The hub of a six-legged toy robot needs a floor that carries the lower pivots of six legs and holds four upright steel rods. From the hub's axis and the floor's top face, 3.6 mm pegs reach 2.5 mm down at radius 38, every 60 degrees from 0. Posts for 2.6 mm screws stand at radius 39.5, at 30, 150, 210 and 330 degrees; at 90 and 270 stand plain posts with inward channels 11.4 mm wide, their backs at radius 39.7. The 2 x 24 mm rods, knurled about 0.1 mm proud over their lowest 5 mm, stand at radius 30: at 270 and 330 degrees their feet are 1.5 mm below the datum, at 90 and 150 degrees 17.5 mm above it. Each rod can take 17 N, 30 degrees off the radial and up to 34.5 mm above the datum. The pegs hang loose until the floor is on, nothing may hang 10 mm below the datum, and 100,000 are needed a year.

The floor is a disc 86 mm across and 2 mm thick, moulded in ABS and drawn downward. Its middle is dished into a belly with six thin ribs outside, which stiffens it without a thick section.

The rods set the hardest load. Each stands 6 mm deep in a pillar of 4.6 by 9.4 mm, in a hole 0.03 mm under size. The tall pillars see 17 N × 34.5 mm = 0.59 N m at the floor, about 20 MPa with both bending directions added, roughly half of what ABS bears. The 2 mm floor round their feet may see more, so the full load must be tested. The holes of the two low rods leave only 0.5 mm of the floor, which even with the thin rib below is too little to stop a rod that is pressed home. A round pad under each, 5 mm across and 1.5 mm thick, brings this to 2 mm.

Six loose pegs are awkward to find at once. Two lugs, 11.2 mm wide and 6 mm high, therefore slip into the plain posts' channels first and line the floor up, and the peg holes have 0.6 mm chamfers. The holes are 3.8 mm, for 0.2 mm of running play. The screw heads sit in round bosses under the floor, so they don't stand out.

The part in FreeCAD (millimetres):

```python
"""Hub base. The hub's floor, with a ribbed belly, the seats of the four guide rods, and two lugs that find the posts before the hips' pegs enter. The floor's top face, the datum, lies at z = 66."""

import math
import FreeCAD as App
import Part
from FreeCAD import Vector

DRAFT = 1.0
FINE = 0.6
PLAY = 0.2
PIN = 2
GRIP = 0.03
BIG_CLEAR = 2.8
HUB_R = 43
HUB_FLOOR = 66
PLATE = 2
POST_R = 39.5
PIVOT_D = 3.6
SCREW_POSTS = (30, 150, 210, 330)
GUIDE_R, GUIDE_ANGLE, GUIDE_SPREAD = 30, 60, 30  # the rods' radius; each pair stands 30 degrees to either side of turn + 60
HIP_R = 38
LARGE = dict(level=78, turn=240)
SMALL = dict(level=97, turn=60)
Z = Vector(0, 0, 1)


def slope(angle):
    return math.tan(math.radians(angle))


def rect(u0, u1, v0, v1, r, z, inset):
    """A rectangular wire at height z, drawn inset, with corners of radius r."""
    u0, u1, v0, v1 = u0 + inset, u1 - inset, v0 + inset, v1 - inset
    if not r:
        return Part.makePolygon([Vector(u0, v0, z), Vector(u1, v0, z), Vector(u1, v1, z), Vector(u0, v1, z), Vector(u0, v0, z)])
    r -= inset
    corners = []
    for u, v, a in ((u1 - r, v1 - r, 0), (u0 + r, v1 - r, 90), (u0 + r, v0 + r, 180), (u1 - r, v0 + r, 270)):
        corners.append([Vector(u + r * math.cos(math.radians(b)), v + r * math.sin(math.radians(b)), z) for b in (a, a + 45, a + 90)])
    edges = []
    for this, following in zip(corners, corners[1:] + corners[:1]):
        edges.append(Part.Arc(*this).toShape())
        edges.append(Part.LineSegment(this[-1], following[0]).toShape())
    return Part.Wire(edges)


def pad(sides, r, start, end, draft, edge):
    """A block that is full size at start and tapers toward end, where edge is its chamfer."""
    taper = (end - start) * slope(draft)
    levels = ((start, 0), (end - edge, taper), (end, taper + edge))
    return Part.makeLoft([rect(*sides, r, z, inset) for z, inset in levels], True, True)


def cone(u, r0, r1, start, end):
    """A cone about (u, 0), its seam turned away from the ribs."""
    solid = Part.makeCone(r0, r1, abs(end - start), Vector(u, 0, start), Vector(0, 0, end - start))
    return solid.rotated(Vector(u, 0, 0), Z, 37)


def peg(u, d, start, end, draft=FINE):
    return cone(u, d / 2, d / 2 - abs(end - start) * slope(draft), start, end)


def bore(u, d, start, end):
    return Part.makeCylinder(d / 2, end - start, Vector(u, 0, start))


def lead_in(u, d, mouth, size):
    """The chamfer at the mouth of a hole that runs down from there."""
    return cone(u, d / 2 + size + 0.1, d / 2 - 0.1, mouth + 0.1, mouth - size - 0.1)


def bowl(rim, lip, corner, r):
    """A revolve of (radius, height) points from rim to lip to corner, which is rounded by r, and a flat bottom."""
    a = math.atan2(lip[1] - corner[1], lip[0] - corner[0])
    run = r * math.tan(a / 2)
    flat = Vector(corner[0] - run, 0, corner[1])
    middle = flat + Vector(r * math.sin(a / 2), 0, r - r * math.cos(a / 2))
    wall = Vector(corner[0] + run * math.cos(a), 0, corner[1] + run * math.sin(a))
    outline = Part.makePolygon([wall, Vector(lip[0], 0, lip[1]), Vector(rim[0], 0, rim[1]), Vector(0, 0, rim[1]), Vector(0, 0, corner[1]), flat])
    section = Part.Face(Part.Wire([Part.Arc(flat, middle, wall).toShape()] + outline.Edges))
    return section.revolve(Vector(0, 0, 0), Z, 360)


def pattern(feature, angles):
    return [feature.rotated(Vector(0, 0, 0), Z, a) for a in angles]


def around(count, first=0.0):
    return [first + 360 * k / count for k in range(count)]


def rod_foot(leg):
    return leg["level"] - 13.5


def rod_angles(leg):
    return [leg["turn"] + GUIDE_ANGLE + s * GUIDE_SPREAD for s in (-1, 1)]


under = HUB_FLOOR - PLATE
edge_r = HUB_R - PLATE * slope(DRAFT)
base = cone(0, HUB_R, edge_r, HUB_FLOOR, under + 0.5)
base = base.fuse([cone(0, edge_r, edge_r - 0.5, under + 0.5, under),
                  bowl((27, under + 1), (27, under), (15, under - 4), 25)])
base = base.fuse(pattern(peg(POST_R - 0.1, 7, under + 1, under - 3, DRAFT), SCREW_POSTS)
                 + pattern(peg(POST_R, 4, under + 1, under - 3, DRAFT), (90, 270)))
base = base.fuse(pattern(peg(GUIDE_R, 5, under + 1, under - 1.5, DRAFT), rod_angles(LARGE)))  # pads under the low rods, whose holes leave 0.5 mm of the floor
rib = Part.Face(Part.makePolygon([Vector(x, -0.6, z) for x, z in (
    (16, under - 3.8), (34, under), (34, under + 0.5), (16, under + 0.5), (16, under - 3.8))])).extrude(Vector(0, 1.2, 0))
base = base.fuse(pattern(rib, around(6, 30)))
base = base.cut(bowl((26, HUB_FLOOR + 1), (25, under + 1.2), (14.6, under - 2.2), 23))
for leg in (LARGE, SMALL):
    top = rod_foot(leg) + 6
    base = base.fuse(pattern(pad((GUIDE_R - 2.3, GUIDE_R + 2.3, -4.7, 4.7), 1, HUB_FLOOR - 1, top, FINE, 0.3), rod_angles(leg)))
    base = base.cut(pattern(bore(GUIDE_R, PIN - GRIP, rod_foot(leg), top + 1), rod_angles(leg)))
    base = base.cut(pattern(lead_in(GUIDE_R, PIN - GRIP, top, 0.3), rod_angles(leg)))
base = base.fuse(pattern(pad((37.6, 39.6, -5.6, 5.6), 0, HUB_FLOOR - 0.5, HUB_FLOOR + 6, DRAFT, 0.6), (90, 270)))
base = base.cut(pattern(bore(HIP_R, PIVOT_D + PLAY, under - 1, HUB_FLOOR + 1), around(6)))
base = base.cut(pattern(lead_in(HIP_R, PIVOT_D + PLAY, HUB_FLOOR, 0.6), around(6)))
base = base.cut(pattern(bore(POST_R, BIG_CLEAR, under - 1, HUB_FLOOR + 1), SCREW_POSTS)
                + pattern(peg(POST_R - 0.1, 5.25, under - 4, under), SCREW_POSTS))

result = base.removeSplitter()
Part.show(result)
```
